A rubber cable of 12 to 20 mm has to be anchored inside a connector so that a 100 N pull never reaches its terminals. Your part is the fixed half of that clamp.

Use the connector's axis and the clamp's mid-plane as datum. The anchor is a plate 2.4 mm thick whose far face is 23.3 mm ahead of the mid-plane. It has two opposite edge notches, 7.3 mm wide, with their bottoms 22.7 mm from the axis. The part should attach there without tools. A shell slides over afterwards, with a bore of 51.4 mm at the plate and 46 mm at the mid-plane.

A loose bar closes the clamp from one side. It is drawn in by two 3.5 × 19 thread-forming screws, 13.5 mm either side of the axis in line with the notches, and meets your part 3.5 mm from the axis on its own side. Allow 85 N lasting load a screw. 100,000 a year.

Two legs hook through the notches, so the pull passes straight into the plate: 50 N on a leg of 7 × 2.3 mm is about 3 MPa in tension. Each leg ends in a 0.8 mm barb. Once the shell is on, a leg can move outward only about 0.4 mm, so the barbs cannot let go. A step behind the plate stops the saddle sliding forward, with 0.3 mm of play.

The cradle is rounded to 10 mm radius for the thickest sheath, with its bottom 10.5 mm from the axis. A blunt tooth 1 mm high crosses it and bites the rubber.

The screws go into 7.4 mm bosses, 17.5 mm long, with 2.9 mm pilots. Glass-filled polyamide holds their lasting load better than plain polyamide. The legs' profile is constant along the screws' direction apart from draft, so the mould opens that way and the barbs need no slides.

The model, in build123d:

```python
"""Saddle. A cradle on two barbed legs that hook over the anchor plate; the shell's wall keeps them hooked.

z = 0 is the clamp's mid-plane, with the plate toward +z. y = 0 is the face that the bar meets, so the connector's axis lies at x = 0, y = 3.5.
SHOULDER_Z, PLATE_Z and CLAMP_Z are counted from the connector's mouth instead.
"""

from math import acos, atan2, cos, degrees, radians, sin, tan
from build123d import *

DRAFT = 0.5
SLOPE = tan(radians(DRAFT))
PLAY = 0.3  # between mouldings
PILOT_R = 1.45
BOSS_R = 3.7
SHOULDER_Z = -51
TERMINAL_L = 28.5
FLOAT = 0.2
PLATE_Z = SHOULDER_Z - TERMINAL_L - FLOAT
PLATE_T = 2.4
NOTCH_R = 22.7
CLAMP_Z = -103
CLAMP_X = 13.5
CABLE_R = 10
CRADLE = 14
SADDLE_H = 24
SADDLE_T = 4.8
SADDLE_BOSS = 17.5
TOOTH_H = 1
LEG_W, LEG_T, BARB = 7, 2.3, 0.8


def turned(*points, arc=360):
    """A solid of revolution about z through (r, z) or (r, z, corner radius)."""
    with BuildPart() as body:
        with BuildSketch(Plane.XZ) as section:
            Polygon(*[p[:2] for p in points], align=None)
            for r, z, radius in [p for p in points if len(p) == 3]:
                fillet(section.vertices().sort_by_distance((r, z))[0], radius)
        revolve(revolution_arc=arc)
    return body.part


def post(r, z0, z1, lean=-SLOPE):
    """A drafted round of radius r at z0."""
    return turned((0, z0), (r, z0), (r + lean * abs(z1 - z0), z1), (0, z1))


def polar(r, angle):
    return Vector(r * cos(radians(angle)), r * sin(radians(angle)))


def tangent(centre, r, point, side):
    """Where a line from the point touches the circle."""
    way = Vector(point) - centre
    return centre + polar(r, degrees(atan2(way.Y, way.X) + side * acos(r / way.length)))


def tooth(length):
    """A blunt ridge across the cable, along x, that points toward +y."""
    with BuildPart() as ridge:
        with BuildSketch(Plane.ZX):
            Rectangle(2 * TOOTH_H, length)
        extrude(amount=TOOTH_H, taper=35)
    return ridge.part


def cradle():
    """The room that the cable takes in the saddle, with a tooth across its bottom."""
    centre, mouth = Vector(0, CRADLE - CABLE_R), (CABLE_R + 0.1, 0)
    side = tangent(centre, CABLE_R, mouth, 1)
    with BuildPart() as room:
        with BuildSketch():
            Polygon(mouth, side, (-side.X, side.Y), (-mouth[0], 0), align=None)
            with Locations(centre):
                Circle(CABLE_R)
        extrude(amount=BOSS_R + 1, both=True)
        add(Pos(Y=CRADLE + 0.05) * Rot(Z=180) * tooth(2 * CABLE_R), mode=Mode.SUBTRACT)
    return room.part


front, notch = PLATE_Z - CLAMP_Z, NOTCH_R + 0.05
rear, outer = front - PLATE_T - PLAY, notch + LEG_T
with BuildPart() as saddle:
    with BuildSketch(Plane.XZ):
        Polygon((CLAMP_X + 2.6, 1.5), (outer, rear - 3), (outer, front + 3.5), (notch + 0.6, front + 3.5), (NOTCH_R - BARB, front + 1),
                (NOTCH_R - BARB, front), (notch, front), (notch, rear), (notch - 1.2, rear), (notch - 1.2, rear - 2.5), (CLAMP_X - 0.4, 2.5), align=None)
        mirror(about=Plane.YZ)
    extrude(amount=LEG_W, dir=(0, 1, 0), taper=DRAFT)
    with BuildPart():
        with BuildSketch(Plane.ZX):
            Rectangle(SADDLE_T, 2 * CABLE_R + 3)
        extrude(amount=SADDLE_H + 1, taper=DRAFT)
        with Locations((0, LEG_W / 2)):
            Cylinder(SADDLE_H - LEG_W / 2, 2 * SADDLE_T, mode=Mode.INTERSECT)
    with Locations([Location((x, 0, 0), (-90, 0, 0)) for x in (-CLAMP_X, CLAMP_X)]):
        add(post(BOSS_R, 0, SADDLE_BOSS))
        add(post(PILOT_R, 0, SADDLE_BOSS), mode=Mode.SUBTRACT)
    add(cradle(), mode=Mode.SUBTRACT)

result = saddle.part
```
